Steel strip, 390 mm wide and 0.8 mm thick, enters a progressive die over a shelf level with the die face, and we need ten a year. Measured from the middle of the die's entry edge, with x toward the feeder, the shelf rests on a riser 40 mm long whose top is 12 mm below the die face, with holes for M10 screws at x = 20, y = ±60 mm, and carries two rails 160 mm long and 26 mm wide, their outer faces at y = ±215 mm, with M8 screws at x = 14.5, 82.5 and 150.5, y = ±204 mm. Sprung ramps, 29.8 mm long and 19.8 mm wide, rise through it at x = 20, y = ±170 mm, and it must hold down their 26 mm wide feet against 10 N each; stop blocks leave it 436 mm of width, and the oily strip weighs about 4 N.

The shelf is a flat support with a shaped outline, so it is laser cut from 12 mm S235, which exactly fills the step between riser and die face. Mild steel will do: the strip on it weighs 165 x 390 x 0.8 mm x 7.85 g/cm³ = 0.4 kg.

It is 165 mm long, to carry the whole rails, and 430 mm wide, which leaves 3 mm to each stop block. Two notches, 40 mm long and 22 mm wide, open toward the die. They clear the ramps by 1.1 mm a side and cover their feet by 2 mm a side, so the ramps cannot jump out.

Two M10 screws hold the shelf on the riser. They are countersunk, because the strip slides over them. Six M8 threads take the rails and use the full 12 mm. On the feeder's side a notch of 30 x 378 mm leaves 26 mm wide arms under the rails. Corners are rounded to 8 mm.

CAD program (build123d, mm):

```python
"""Entry shelf, drawn from the middle of its underside, with x toward the die: the die's entry edge lies at x = 82.5."""

from build123d import *

SEAMS = (-800, -278, 100, 524, 800)
CLEAR = {4: 4.8, 6: 7, 8: 9, 10: 11, 12: 13.5}
CORNER = 3.5
RISER_L, ENTRY_W, ENTRY_L, SHELF_T, SHELF_NOTCH = 40, 430, 165, 12, 30
RAMP_W = 20
RAMP_Y = 170
RAIL_W = 26
SHELF_SINK = 22.4  # ISO 10642 M10: the heads lie flush under the strip
RISER_X, ENTRY_X, RAIL_Y = SEAMS[0] - RISER_L / 2, SEAMS[0] - ENTRY_L / 2, (ENTRY_W - RAIL_W) / 2
RAIL_SCREWS = [(x, 2) for x in (-68, 0, 68)]


def rows(xs, *ys):
    """Places at each x, at each y on both sides of the strip's centre line."""
    return [(x, side * y) for x in xs for y in ys for side in ((-1, 1) if y else (1,))]


def repeat(offsets, places):
    return [(x + u, y + v) for x, y in places for u, v in offsets]


def rect(length, width):
    return [(-length / 2, -width / 2), (length / 2, -width / 2), (length / 2, width / 2), (-length / 2, width / 2)]


RAMPS = rows([RISER_X], RAMP_Y)
RISER_SCREWS = rows([0], 60)
NOTCH_R = 8
RAMP_NOTCHES = [(ENTRY_L / 2 - x, y + side * (RAMP_W / 2 + 1))
                for _, y in RAMPS for x, side in ((0, -1), (RISER_L, -1), (RISER_L, 1), (0, 1))]
FEEDER_NOTCH = [(x - ENTRY_L / 2, side * (ENTRY_W / 2 - RAIL_W)) for x, side in ((0, 1), (SHELF_NOTCH, 1), (SHELF_NOTCH, -1), (0, -1))]
SHELF = rect(ENTRY_L, ENTRY_W)[:2] + RAMP_NOTCHES + rect(ENTRY_L, ENTRY_W)[2:] + FEEDER_NOTCH
SHELF_SCREWS = repeat(RISER_SCREWS, [(RISER_X - ENTRY_X, 0)])
SHELF_THREADS = [p for x, y in RAIL_SCREWS for p in rows([x], RAIL_Y + y)]
UPRIGHT = (Align.CENTER, Align.CENTER, Align.MIN)


def grown(corners, by=0, radius=CORNER):
    """A square-cornered outline made larger all round, as (x, y, radius) at each corner."""
    points, result = [Vector(p) for p in corners], []
    for before, here, after in zip(points[-1:] + points, points, points[1:] + points[:1]):
        a, b = (here - before).normalized(), (after - here).normalized()
        result.append((here.X + by * (a.Y + b.Y), here.Y - by * (a.X + b.X), radius + by * a.cross(b).Z))
    return result


def rounded(outline):
    with BuildSketch(mode=Mode.PRIVATE) as sketch:
        with BuildLine():
            FilletPolyline(*[(x, y) for x, y, _ in outline], radius=[r for _, _, r in outline], close=True)
        make_face()
    return sketch.face()


def holes(places, z, d, depth):
    """Flat-bottomed holes: downward from the height z, or upward from the underside if z is 0."""
    if places:
        with Locations([(x, y, z - depth if z else 0) for x, y in places]):
            Cylinder(d / 2, depth, align=UPRIGHT, mode=Mode.SUBTRACT)


with BuildPart() as shelf:
    extrude(rounded(grown(SHELF, radius=NOTCH_R)), SHELF_T)
    with Locations([(x, y, SHELF_T) for x, y in SHELF_SCREWS]):
        CounterSinkHole(CLEAR[10] / 2, SHELF_SINK / 2, counter_sink_angle=90)
    holes(SHELF_THREADS, 0, 8, SHELF_T)

result = shelf.part
```
